Please design the piece that joins a robot's last wrist joint to its tool. Origin at the wrist's centre, x along the joint's axis, z up.

The joint's output face is at x = 25: a 26 mm boss, four M2.5 threads 7.5 deep on a 14 mm circle at 45°, a 2 mm dowel at y = −7. The tool face looks down at z = −43, centred on x = 0, to ISO 9409-1-31.5-4-M5: 20 mm pilot, 2 high, and a 5 mm dowel at x = −15.75.

Four wires, the thickest 1.1 mm, come out of the joint's middle and must reach the middle of the tool face unseen. A cover 20 wide goes over them, with M3 screws at y = ±5.5, z = −22.

The tool turns ±91° about x, past forearm ears that reach 35.8 from that axis. Peak moments are 11 N m about x and 9.8 N m about y. 300 a year.

Two faces at right angles call for an angle. I saw it from a 6063 extrusion with 7 mm legs and mill the rest; from a block, most of the metal would be cut away.

The foot lies from z = −43 to −36.5. Left as extruded, with its inside at z = −36, it would clear the forearm's ears by 0.2 mm. That is too little: an extrusion half a degree out of square takes 0.2 mm at the foot's middle, and 9.8 N m bends the upright by another 0.1 mm there. So the foot's inside is milled to z = −36.5, square to the joint's seat; that gives 0.7 mm, and leaves 6.5 mm of M5 thread. The 5 mm dowel is ground from 10 mm to 9.5 mm and pressed in flush with the inside, or it would stand 0.5 mm into that gap. The foot is 42 mm wide, and both free ends are rounded to a 21 mm radius.

A recess 1 mm deep centres the upright on the joint's boss. The M2.5 heads are sunk 2.7 mm, which leaves 3.3 mm under them and lets 10 mm screws use the threads' depth. The foot has four M5 threads and a reamed dowel hole.

The wires leave through a 6 mm hole, run down a 3 × 3 mm groove in the outer face and enter a slot to the pilot recess. That recess is 4.5 mm deep, which leaves them room above the tool's pilot.

At the cover's screws the upright has about 270 mm³ of section modulus: 9.8 N m gives 36 MPa.

CAD program (FreeCAD, mm):

```python
"""Tool bracket."""

import math
import FreeCAD as App
import Part
from FreeCAD import Vector

CLEARANCE = {2: 2.2, 2.5: 2.7, 3: 3.4, 4: 4.5, 5: 5.5, 6: 6.6, 8: 9}
COUNTERBORE = {2: 4.2, 2.5: 4.8, 3: 6, 4: 8, 5: 9.5, 6: 11, 8: 14}
SLIP = 0.04
DOWEL_FIT = 0.02
PIN_PLAY = 0.03  # of a pressed dowel or pin in the piece that slides over it

SMALL_D = 42
SMALL_OUT_D = 26
SMALL_OUT_SCREWS = (4, 14, 45, 2.5)  # count, circle, first angle, thread
SMALL_DOWEL = (2, 8)  # diameter, length
OUTPUT_PILOT = 1
TRUNNION_Z = 25
BRACKET_OUT, BRACKET_TOP, BRACKET_BOTTOM, BRACKET_BEND = 31, -36.5, -43, (2, 8)  # BRACKET_TOP: the foot's inside, milled from the extrusion's -36 to clear the forearm's ears
BRACKET_WIRE_HOLE = 6
TOOL_CIRCLE, TOOL_PILOT_D, TOOL_DOWEL_D = 31.5, 20, 5  # ISO 9409-1-31.5-4-M5
TOOL_RECESS, GROOVE = 4.5, 3
WIRE_COVER_SCREWS = [(5.5, -22), (-5.5, -22)]
ROOT_D = 48
X = Vector(1, 0, 0)
Z = Vector(0, 0, 1)
FAR = 400


def on_circle(count, d, first=0):
    angles = [math.radians(first + 360 * k / count) for k in range(count)]
    return [(d / 2 * math.cos(a), d / 2 * math.sin(a)) for a in angles]


def outline(corners):
    """A face through corners (x, y, z) or (x, y, z, radius)."""
    points, runs = [Vector(*c[:3]) for c in corners], []
    for k, (p, c) in enumerate(zip(points, corners)):
        if len(c) == 3:
            runs.append([p])
            continue
        radius = c[3]
        back = (points[k - 1] - p).normalize()
        on = (points[(k + 1) % len(points)] - p).normalize()
        half = back.getAngle(on) / 2
        middle = (back + on).normalize()
        reach = radius / math.tan(half)
        runs.append([p + back * reach, p + middle * (radius / math.sin(half) - radius), p + on * reach])
    edges = []
    for run, after in zip(runs, runs[1:] + runs[:1]):
        if len(run) == 3:
            edges.append(Part.Arc(*run).toShape())
        if (after[0] - run[-1]).Length > 1e-6:
            edges.append(Part.makeLine(run[-1], after[0]))
    return Part.Face(Part.Wire(edges))


def drill(places, way, d, depth):
    """Cutters for holes, each from the face at which the drill enters; they overrun both ends by 0.5."""
    return [Part.makeCylinder(d / 2, depth + 1, p - way * 0.5, way) for p in places]


def counterbore(places, way, d, depth):
    return [Part.makeCylinder(d / 2, depth + 1, p - way, way) for p in places]


def bracket_section(y):
    inner = TRUNNION_Z - OUTPUT_PILOT
    return [
        (-ROOT_D / 2 - 1, y, BRACKET_BOTTOM),
        (BRACKET_OUT, y, BRACKET_BOTTOM, BRACKET_BEND[1]),
        (BRACKET_OUT, y, SMALL_D / 2 + 1),
        (inner, y, SMALL_D / 2 + 1),
        (inner, y, BRACKET_TOP, BRACKET_BEND[0]),
        (-ROOT_D / 2 - 1, y, BRACKET_TOP),
    ]


def make_tool_bracket():
    r, inner = SMALL_D / 2, TRUNNION_Z - OUTPUT_PILOT
    body = outline(bracket_section(-r)).extrude(Vector(0, 2 * r, 0))

    # Rounded ends of the upright and of the foot
    w = r + 0.01
    upright = outline([(-FAR, -w, -FAR), (-FAR, w, -FAR), (-FAR, w, r, r), (-FAR, -w, r, r)])
    body = body.common(upright.extrude(Vector(2 * FAR, 0, 0)))
    foot = outline([(-ROOT_D / 2, -w, -FAR, r), (FAR, -w, -FAR), (FAR, w, -FAR), (-ROOT_D / 2, w, -FAR, r)])
    body = body.common(foot.extrude(Vector(0, 0, 2 * FAR)))

    # Seats of the output and the tool, and the wire groove
    body = body.cut(Part.makeCylinder((SMALL_OUT_D + SLIP) / 2, TRUNNION_Z, Vector(0, 0, 0), X))
    body = body.cut(Part.makeCylinder(TOOL_PILOT_D / 2, TOOL_RECESS + 1, Vector(0, 0, BRACKET_BOTTOM - 1)))
    body = body.cut(Part.makeBox(FAR, GROOVE, TOOL_RECESS + 1, Vector(0, -GROOVE / 2, BRACKET_BOTTOM - 1)))
    body = body.cut(Part.makeBox(GROOVE + 1, GROOVE, FAR, Vector(BRACKET_OUT - GROOVE, -GROOVE / 2, -FAR)))

    # Holes; threads stand at their major diameter
    thickness, foot_thickness = BRACKET_OUT - TRUNNION_Z, BRACKET_TOP - BRACKET_BOTTOM
    thread = SMALL_OUT_SCREWS[3]
    output_screws = [Vector(BRACKET_OUT, y, z) for y, z in on_circle(*SMALL_OUT_SCREWS[:3])]
    output_dowel = [Vector(BRACKET_OUT, -SMALL_OUT_SCREWS[1] / 2, 0)]
    tool_screws = [Vector(x, y, BRACKET_BOTTOM) for x, y in on_circle(4, TOOL_CIRCLE, 45)]
    tool_dowel = [Vector(-TOOL_CIRCLE / 2, 0, BRACKET_BOTTOM)]
    wire_cover_screws = [Vector(BRACKET_OUT, y, z) for y, z in WIRE_COVER_SCREWS]

    holes = drill(output_screws, -X, CLEARANCE[thread], thickness)
    holes += counterbore(output_screws, -X, COUNTERBORE[thread], 2.7)
    holes += drill(output_dowel, -X, SMALL_DOWEL[0] + PIN_PLAY, thickness)
    holes += drill([Vector(BRACKET_OUT, 0, 0)], -X, BRACKET_WIRE_HOLE, thickness)
    holes += drill(tool_screws, Z, 5, foot_thickness)
    holes += drill(wire_cover_screws, -X, 3, BRACKET_OUT - inner)
    holes += drill(tool_dowel, Z, TOOL_DOWEL_D - DOWEL_FIT, foot_thickness)
    return body.cut(holes).removeSplitter()


result = make_tool_bracket()
Part.show(result)
```
